One frame inside a survey drone's tail cone carries everything mounted there. Datum: centreline, front edge of the tail opening, at the tail's joint face; y aft, z up, mm.

- Cone: two bonded 1 mm halves, inside 100 wide at y 0 and 57 at y 218; opening y 0–210; holes 21 at the antenna, 13 under the post and 12.5 at the leg bushes.
- Tail: 4 mm pins at y 14 and 192; 8 mm post at y 54, 40 deep, with M5 flanged screw; plug 18 × 8 × 9 at y 34 with gasket 3 wide and 2 thick.
- Leg bushes 12 × 20: y 74 and 94, z −47 and −46, tilted 3.5°.
- Antenna: 6.5 hole at y −47, z 43.5.
- Motor plate 50 × 3: rear face y 218, axis z −7; screws at x ±18.5, z 3.5, in 4.5 × 5 sleeves. Cooling air passes its lower rim.
- Controller: flange 36 × 66 × 1.5, body 30 × 52, centre y 150, screws 60 apart.
- Loads: 250 N up, 100 behind the rear bush; tail pull 100 N.
- −10 to 60 °C; 120 a year.

Tail, leg and motor must line up with each other, so one piece holds all their seats. At 120 a year, powder-printed PA12 makes these pockets and webs without a tool. It stays unpainted, because it is bonded to both cone halves.

The leg governs. Its front bush is pulled with 250 × 100 / 20 = 1,250 N. Spread over 12 × 20 mm of bonded bush, that is 1.7 MPa. A 1.6 mm web along the keel and a 1.4 mm cross wall tie the bush sockets to the cone.

The front pin has a round hole and the rear one a slot with 1 mm of travel, so the two don't fight over length. The post passes with clearance, and its screw head laps on a shoulder below.

The motor plate drops into a 50.2 mm recess, and thrust presses it against the ring. Three arcs through the ring's lower half let the cooling air out. The controller's flange lies in a pocket, flush with the 1.2 mm deck.

CAD program (build123d, mm):

```python
"""Tail deck. The frame in the tail cone: seat of the tail and of the pusher's controller, sockets of the tail leg, pad of the rear antenna and ring of the firewall, which is the motor plate.

The origin lies on the centreline, 560 ahead of the brief's datum and 200 below it: the front edge of the tail opening is at y 560, and the tail's joint face at z 200."""

import functools
import math
from bisect import bisect
from collections import namedtuple
from itertools import accumulate
from build123d import *

BOND = 0.1
SHELL = 1  # fuselage halves, which form the cone
WALL = 1.2  # printed pieces
LAP = 2.4
PLAY = 0.6  # gap round what opens
PILOT = {2.2: 1.75, 2.9: 2.3}  # holes for thread-forming screws
HULL = [(-320, 44, 154.5, 235, 0.45), (-290, 55, 148.5, 247.5, 0.6), (-240, 67, 143.5, 262, 0.85), (-170, 78.5, 139.5, 276, 1), (-90, 84.5, 137.5, 284.5, 1), (0, 86, 137, 287, 1),
        (100, 84, 137.5, 284, 1), (200, 79, 139, 276, 1), (300, 72.5, 141, 266, 1), (400, 64.5, 144, 254.5, 0.8), (500, 56, 147.5, 243.5, 0.65), (600, 47.5, 151.5, 234, 0.45),
        (700, 38, 158, 226, 0.25), (810, 26, 167, 219, 0)]
HULL_DRAFT = 2
NOTCH_R = 12
KEEL_W = 16
SADDLE_Y, SADDLE_Z = (560, 770), 200
ANTENNAS = [(104, 284.5), (513, 243.5)]
ANTENNA_D = 23
SMALL_PLUG = (18, 8, 9)
Leg = namedtuple("Leg", "wide tab screws bend")
BOW, TAIL_LEG = Leg(24, 23, (-15, 15), 58), Leg(20, 36, (8, 28), 71)
BOW_Y, BOW_Z, TAIL_LEG_Y, TAIL_LEG_Z, TAIL_LEG_TILT = -82, 137, 626, 152.5, 3.5
LEG_BUSH = (12, 20)
GASKET, GASKET_SEAT = (3, 2), 1.4  # width and thickness of the foam round the tail's plug, and the depth of its seat
POST_Y = 614
POST_Z = (160, 216)
POST_D = 8
TAIL_PINS, TAIL_PIN_D, TAIL_PLUG_Y = (574, 752), 4, 594
SLEEVE = (4.5, 5)  # through the nylon round each screw of the firewall, so that it clamps metal on metal
PLATE_T = 3
FIREWALL_D = 50
PLATE_SEAT = -PLATE_T - SLEEVE[1]
MOUNT_SCREWS = [(x, -10.5) for x in (-18.5, 18.5)]  # they hold the firewall, and are reached with the tail lifted off
AIR_R, AIR_ARC, AIR_ANGLES = (21.5, 25.6), 50, (0, 65, 130)  # the cooling air leaves past the rim of the firewall and through the motor
PUSHER_ESC = (30, 52, 17)
PUSHER_ESC_Y = 710
ESC_LID, ESC_SCREW = (36, 66, 1.5), 30  # flange of the pusher's controller
PUSHER_Y = 778
PUSHER_Z = 193


def spot(at, z, x=None):
    """A place with its z axis along z."""
    return Location(Plane(origin=at, x_dir=x, z_dir=z))


def between(a, b, t):
    return a + (b - a) * t


AFT = (0, 1, 0)
PUSHER_AT = spot((0, PUSHER_Y, PUSHER_Z), AFT, (1, 0, 0))
BOW_AT, TAIL_LEG_AT = Pos(0, BOW_Y, BOW_Z), Pos(0, TAIL_LEG_Y, TAIL_LEG_Z) * Rot(TAIL_LEG_TILT, 0, 0) * Rot(0, 0, 90)
LEG_SEATS = [place * Pos(x, 0, 0) for leg, place in ((BOW, BOW_AT), (TAIL_LEG, TAIL_LEG_AT)) for x in leg.screws]
PUSHER_ESC_AT = Pos(0, PUSHER_ESC_Y, SADDLE_Z - BOND - ESC_LID[2])


def block(x, y, z):
    """A box between the limits x, y and z; one number means that far to each side."""
    x, y, z = (sorted(v) if isinstance(v, tuple) else (-v, v) for v in (x, y, z))
    return Solid.make_box(x[1] - x[0], y[1] - y[0], z[1] - z[0], Plane((x[0], y[0], z[0])))


def rod(d, z0, z1, place=Location()):
    """A cylinder on the z axis of a place."""
    return place * Solid.make_cylinder(d / 2, abs(z1 - z0), Plane((0, 0, min(z0, z1))))


def rounded(x, y, radius, z0, z1, place=Location()):
    """A prism with round corners, on the z axis of a place."""
    with BuildPart() as prism:
        with BuildSketch(Plane.XY.offset(z0)):
            with Locations((sum(x) / 2, sum(y) / 2)):
                RectangleRounded(x[1] - x[0], y[1] - y[0], radius)
        extrude(amount=z1 - z0)
    return place * prism.part


def slot(d, travel, z0, z1, place):
    """A hole on the z axis of a place, drawn out along its y."""
    with BuildPart() as prism:
        with BuildSketch(Plane.XY.offset(z0)):
            SlotCenterToCenter(travel, d, rotation=90)
        extrude(amount=z1 - z0)
    return place * prism.part


def turned(*outline):
    """A half section (radius, z) to revolve about z."""
    with BuildSketch(Plane.XZ) as half:
        Polygon(*outline, align=None)
    return half.sketch


def join(*solids):
    for solid in solids:
        add(solid)


def cut(*solids):
    for solid in solids:
        add(solid, mode=Mode.SUBTRACT)


def keep(solid):
    add(solid, mode=Mode.INTERSECT)


def quarter(wide, high, fullness, lean):
    """Seven points at even steps along a quarter of a full ellipse, from its flank to its pole."""
    fine = [(wide * (r := math.cos(t) ** (2 / fullness)), (high - math.copysign(lean * wide, high) * r) * math.sin(t) ** (2 / fullness)) for t in (math.pi / 2 * (k / 200) for k in range(200))] + [(0, high)]
    run = [0, *accumulate(math.dist(a, b) for a, b in zip(fine, fine[1:]))]
    steps = [(bisect(run, s := run[-1] * k / 6) - 1, s) for k in range(1, 6)]
    return [fine[0], *(tuple(between(a, b, (s - run[i]) / (run[i + 1] - run[i])) for a, b in zip(fine[i], fine[i + 1])) for i, s in steps), fine[-1]]


def section(y, wide, keel, mid, crown, below, above, lean=0.0):
    """The outline across y, as a left and a right curve."""
    half = quarter(wide, keel - mid, below, lean)[::-1] + quarter(wide, crown - mid, above, lean)[1:]
    ends = math.dist(half[0], half[1]), math.dist(half[-1], half[-2])
    return Wire([Edge.make_spline([(side * x, y, mid + z) for x, z in half], [(side * ends[0], 0, lean * ends[0]), (-side * ends[1], 0, lean * ends[1])], parameters=list(range(13)), scale=False) for side in (1, -1)])


def fuselage(rows, inset):
    sections = []
    for k, (y, *sizes, full) in enumerate(rows):
        a, b = rows[max(k - 1, 0)], rows[min(k + 1, len(rows) - 1)]
        wide, keel, crown = (v + sign * inset * math.hypot(1, (b[i] - a[i]) / (b[0] - a[0])) for i, v, sign in zip((1, 2, 3), sizes, (-1, 1, -1)))
        sections.append(section(y, wide, keel, between(sizes[1], sizes[2], 0.5 + 0.06 * full), crown, 2 + 0.8 * full, 2 + 0.35 * full, math.tan(math.radians(HULL_DRAFT))))
    return Solid.make_loft(sections)


@functools.cache
def hull(inset=0.0):
    """The fuselage from near its nose to the tail, so far under its outside."""
    return fuselage(HULL, inset)


def plug_pocket(size, grow, z0, z1, place):
    return place * block(size[0] / 2 + grow, size[1] / 2 + grow, (z0, z1))


def leg_socket(place):
    return rod(LEG_BUSH[0] + 3.2, -2, LEG_BUSH[1] + 1.6, place)


def leg_seat(place):
    return rod(LEG_BUSH[0] + 2 * BOND, -5, LEG_BUSH[1], place)


def air_ways(z0, z1):
    """Three sectors about the pusher's axis."""
    with BuildPart() as sector:
        revolve(turned((AIR_R[0], z0), (AIR_R[1], z0), (AIR_R[1], z1), (AIR_R[0], z1)), Axis.Z, AIR_ARC)
    return [Rot(0, 0, angle) * sector.part for angle in AIR_ANGLES]


(front, rear), (antenna_y, antenna_z) = SADDLE_Y, ANTENNAS[1]
top, leg_y, plug, post = SADDLE_Z - BOND, LEG_SEATS[3].position.Y, Pos(0, TAIL_PLUG_Y), Pos(0, POST_Y)
lid_screws = [PUSHER_ESC_AT * Pos(0, y) for y in (-ESC_SCREW, ESC_SCREW)]
with BuildPart() as deck:
    add(block(80, (front - 8, PUSHER_Y + 3), (top - 9, top)))
    join(block(80, (front - 8, front - PLAY), (100, 260)), block(80, (rear + PLAY, PUSHER_Y + 3), (100, 260)), block(80, (TAIL_LEG_Y, leg_y + 10), (100, top - 1)))
    join(block(15, (antenna_y - 16, front - 1), (225, 260)), block(KEEL_W / 2, (front - 1, rear + 1), (100, 175)))
    cut(hull(LAP) & (block(80, (480, 800), (100, 270)) - block(80, (front - 2, rear + 2), (top - WALL, top + 1))))
    join(block(80, (front - 2, front - PLAY), (100, 260)), block(80, (rear + PLAY, PUSHER_Y + 3), (100, 260)), block(0.8, (POST_Y, leg_y + 6), (100, top - 1)), block(80, (leg_y - 1.4, leg_y), (100, 176)))
    join(rod(POST_D + 4, 100, top, post), rod(POST_D + 8, 100, POST_Z[0] + 4, post), *(leg_socket(place) for place in LEG_SEATS[2:]), rod(ANTENNA_D - 3, antenna_z - 5, 260, Pos(0, antenna_y)))
    join(plug_pocket(SMALL_PLUG, 1.4, top - SMALL_PLUG[2] - WALL, top, plug), plug_pocket(SMALL_PLUG, GASKET[0] + 1.4, top - GASKET_SEAT - WALL, top, plug), *(rod(TAIL_PIN_D + 4, top - 11.5, top, Pos(0, y)) for y in TAIL_PINS))
    join(plug_pocket(ESC_LID, 1.5, -WALL, 1, PUSHER_ESC_AT), *(rod(5.5, -7, 0, place) for place in lid_screws))
    keep(hull(SHELL + BOND))
    join(rod(ANTENNA_D - 3, antenna_z - 4, antenna_z, Pos(0, antenna_y)), block(20, (front + NOTCH_R, rear - NOTCH_R), (top - 0.5, SADDLE_Z)))
    cut(rod(6.5, antenna_z - 8, 260, Pos(0, antenna_y)), rounded((-30, 30), (162, 188), 10, -front - 3, -front + 4, Location(Plane.XZ)))
    cut(rod(FIREWALL_D + 0.2, -PLATE_T, 10, PUSHER_AT), rod(FIREWALL_D - 6, rear + PLAY + WALL - PUSHER_Y, 0, PUSHER_AT), rod(FIREWALL_D - 6, -9, 0, PUSHER_AT) & block(80, 900, (100, top - WALL)))
    cut(*(PUSHER_AT * sector for sector in air_ways(-9, 10)))
    join(*(rod(7.5, PLATE_SEAT, -PLATE_T, PUSHER_AT * Pos(at)) for at in MOUNT_SCREWS))
    cut(*(rod(SLEEVE[0] + BOND, PLATE_SEAT - 1, 0, PUSHER_AT * Pos(at)) for at in MOUNT_SCREWS))
    cut(*(leg_seat(place) for place in LEG_SEATS[2:]), rod(POST_D + 0.4, 100, 210, post), rod(POST_D + 0.8, POST_Z[0] + 4, 210, post), rod(12.6, 100, POST_Z[0], post))
    cut(plug_pocket(SMALL_PLUG, BOND, SADDLE_Z - SMALL_PLUG[2], 210, plug), plug_pocket(SMALL_PLUG, -1.2, 180, 210, plug), plug_pocket(SMALL_PLUG, GASKET[0] + 0.2, SADDLE_Z - GASKET_SEAT, 210, plug))
    cut(rod(TAIL_PIN_D + 0.2, top - 10, 210, Pos(0, TAIL_PINS[0])), slot(TAIL_PIN_D + 0.2, 1, top - 10, 210, Pos(0, TAIL_PINS[1])))
    cut(plug_pocket(ESC_LID, 0.3, 0, 9, PUSHER_ESC_AT), plug_pocket(PUSHER_ESC, 0.3, -9, 9, PUSHER_ESC_AT), *(rod(PILOT[2.2], -5.8, 1, place) for place in lid_screws))

result = deck.part
```
